- Foot of a drone's landing leg: joins the leg to a level skid.
- Datum: the point where the two axes cross, z up the leg.
- Skid: a 10 x 8 mm carbon tube that runs straight through, fore and aft, square to the leg.
- Leg: a 16 x 14 mm carbon tube ending at z = 11 mm. A notch 3 mm wide and 3.5 mm deep crosses its end, square to the skid.
- The skid must stay in line with the drone and not slide.
- Landing pushes the skid up with 60 N. The leg leans 21 degrees, so that is 56 N along it and 22 N across.
- The ground is 10.5 mm below the skid's axis.
- Both tubes are replaceable. 4,000 a year.

Two tubes need gripping, and one slit can do both. It is 1.6 mm wide and runs from the top of the upright down into the skid's bore, so the whole part closes like a clothes peg. Two short screws beside the leg, 12.4 mm out, pinch the upper end. One longer screw at z = 7.2 mm, just above the skid, pinches the lower.

The leg sits 14 mm deep. Two 2.9 mm keys on its floor enter the notch, so the skid's direction doesn't depend on friction. The skid's sleeve is 39 mm long and 13.4 mm across, which keeps it 3.8 mm off the ground. Walls round both tubes are 1.7 mm, the clamping ears are 4 mm thick with gussets at their roots, and a pocket under the leg saves material.

Glass-filled nylon bends enough to clamp. The part is moulded flat, with one side core for the leg and one for each end of the skid's bore.

The model, in CadQuery:

```python
"""Tee."""

import math

import cadquery as cq

TUBE_D = 16  # the leg, a standard 16 x 14 carbon tube
SKID_D = 10
SCREW_PITCH = 0.45
SCREW_HOLE = 2.7
HEAD_ROOM = 5.2
NUT_H = 3.5
PAST_SEAT = NUT_H + 2 * SCREW_PITCH  # a screw stands two pitches out of its nut
NUT_POCKET = 5.1
PINCH_AT, PINCH_SCREW_L = 12.4, 14  # the screw across a slit clamp's ears
PINCH_T = PINCH_SCREW_L - PAST_SEAT
KEY_W, KEY_L, KEY_H = 2.9, 3, 1.3  # in the leg's notch, the keys set the skid fore and aft
SLIT = 1.6
DRAFT, SLIT_DRAFT = 1, 0.6
TEE_D, TEE_H, TEE_SEAT = 19.4, 25, 11
TEE_SLEEVE_D, TEE_SLEEVE_L = 13.4, 39
TEE_EAR_D, TEE_GUSSET = 7, (7, 6.4)
TEE_BOLT_AT, SKID_SCREW_L = 7.2, 16
TEE_CORE = (7.6, 12.6)
LEAD_IN = 0.4
TEE_BOLT_GRIP = SKID_SCREW_L - PAST_SEAT


def both_sides(half):
    """A closed outline from its half on one side of the x axis."""
    return [*half, *[(x, -y) for x, y in reversed(half) if y]]


def all_round(quarter):
    """A closed outline from its first quadrant."""
    return both_sides([*quarter, *[(-x, y) for x, y in reversed(quarter)]])


def tube_seat(workplane, diameter, depth):
    """The room for a tube, from its mouth at the origin down the workplane's y axis, with a lead-in."""
    r = diameter / 2
    return (
        workplane.polyline([(0, 0), (r + LEAD_IN, 0), (r, -LEAD_IN), (r, -depth), (0, -depth)])
        .close()
        .revolve(360, (0, 0, 0), (0, 1, 0))
    )


def keyed_seat():
    """The leg's seat with two keys on its floor, for the notch in the tube's end."""
    keys = (
        cq.Workplane("XY", origin=(TUBE_D / 2, 0, TEE_SEAT))
        .box(2 * KEY_H, KEY_W, KEY_L, centered=(True, True, False))
        .faces(">Z")
        .edges()
        .chamfer(LEAD_IN)
        .mirror("YZ", union=True)
    )
    return tube_seat(cq.Workplane("XZ", origin=(0, 0, TEE_H)), TUBE_D, TEE_H - TEE_SEAT).cut(keys)


def hexagon(across_flats):
    """The corners of a hexagon, two of them on the x axis."""
    r = across_flats / math.sqrt(3)
    return [(r, 0), (r / 2, across_flats / 2), (-r / 2, across_flats / 2),
            (-r, 0), (-r / 2, -across_flats / 2), (r / 2, -across_flats / 2)]


def facing(origin, way, x_dir=(1, 0, 0)):
    return cq.Workplane(cq.Plane(origin=origin, xDir=x_dir, normal=way))


DOWN = (0, 0, -1)

ear_z = TEE_H - TEE_EAR_D / 2

# The upright narrows into the skid's sleeve
upright = (
    cq.Workplane("XZ")
    .polyline([(0, 0), (TEE_SLEEVE_D / 2 - 0.1, 0), (TEE_D / 2, TEE_BOLT_AT), (TEE_D / 2, TEE_H), (0, TEE_H)])
    .close()
    .revolve(360, (0, 0, 0), (0, 1, 0))
)
sleeve = cq.Workplane("XZ", origin=(0, TEE_SLEEVE_L / 2, 0)).circle(TEE_SLEEVE_D / 2).extrude(TEE_SLEEVE_L)

# Clamping ears, with a gusset at each root
gussets = (
    cq.Workplane("XY")
    .polyline(all_round([TEE_GUSSET, (PINCH_T / 2, PINCH_AT - HEAD_ROOM / 2), (PINCH_T / 2, PINCH_AT + TEE_EAR_D)]))
    .close()
    .extrude(TEE_H + 1)
)
ears = (
    cq.Workplane("YZ", origin=(0, 0, ear_z))
    .slot2D(2 * PINCH_AT + TEE_EAR_D, TEE_EAR_D)
    .extrude(TEE_GUSSET[0], taper=DRAFT / 2)
    .intersect(gussets)
    .mirror("YZ", union=True)
)

tee = (
    upright.union(sleeve)
    .union(ears)
    .copyWorkplane(cq.Workplane("YZ", origin=(TEE_D / 2, 0, 0)))
    .pushPoints([(-PINCH_AT, ear_z), (PINCH_AT, ear_z), (0, TEE_BOLT_AT)])
    .hole(SCREW_HOLE)
)

# Drafted pockets for the skid screw's head and nut
head_pocket = (
    facing((TEE_BOLT_GRIP / 2, 0, TEE_BOLT_AT), (1, 0, 0), (0, 1, 0))
    .circle(HEAD_ROOM / 2)
    .extrude(TEE_D / 2, taper=-DRAFT)
)
nut_pocket = (
    cq.Workplane("YZ", origin=(-TEE_BOLT_GRIP / 2, 0, TEE_BOLT_AT))
    .polyline(hexagon(NUT_POCKET))
    .close()
    .workplane(offset=-TEE_D / 2)
    .polyline(hexagon(NUT_POCKET + TEE_D * math.tan(math.radians(DRAFT))))
    .close()
    .loft(ruled=True)
)

# Lightening pocket and clamping slit of the tee
lightening = (
    facing((0, 0, TEE_SEAT), DOWN)
    .placeSketch(cq.Sketch().rect(*TEE_CORE).vertices().fillet(2))
    .extrude(TEE_SEAT, taper=DRAFT)
)
slit = facing((0, 0, TEE_H), DOWN).rect(SLIT, TEE_SLEEVE_L + 1).extrude(TEE_H, taper=SLIT_DRAFT)

skid_core = tube_seat(
    cq.Workplane("XY", origin=(0, TEE_SLEEVE_L / 2, 0)), SKID_D, TEE_SLEEVE_L / 2
).mirror("XZ", union=True)

result = (
    tee.cut(head_pocket)
    .cut(nut_pocket)
    .cut(keyed_seat())
    .cut(lightening)
    .cut(slit)
    .cut(skid_core)
)
```
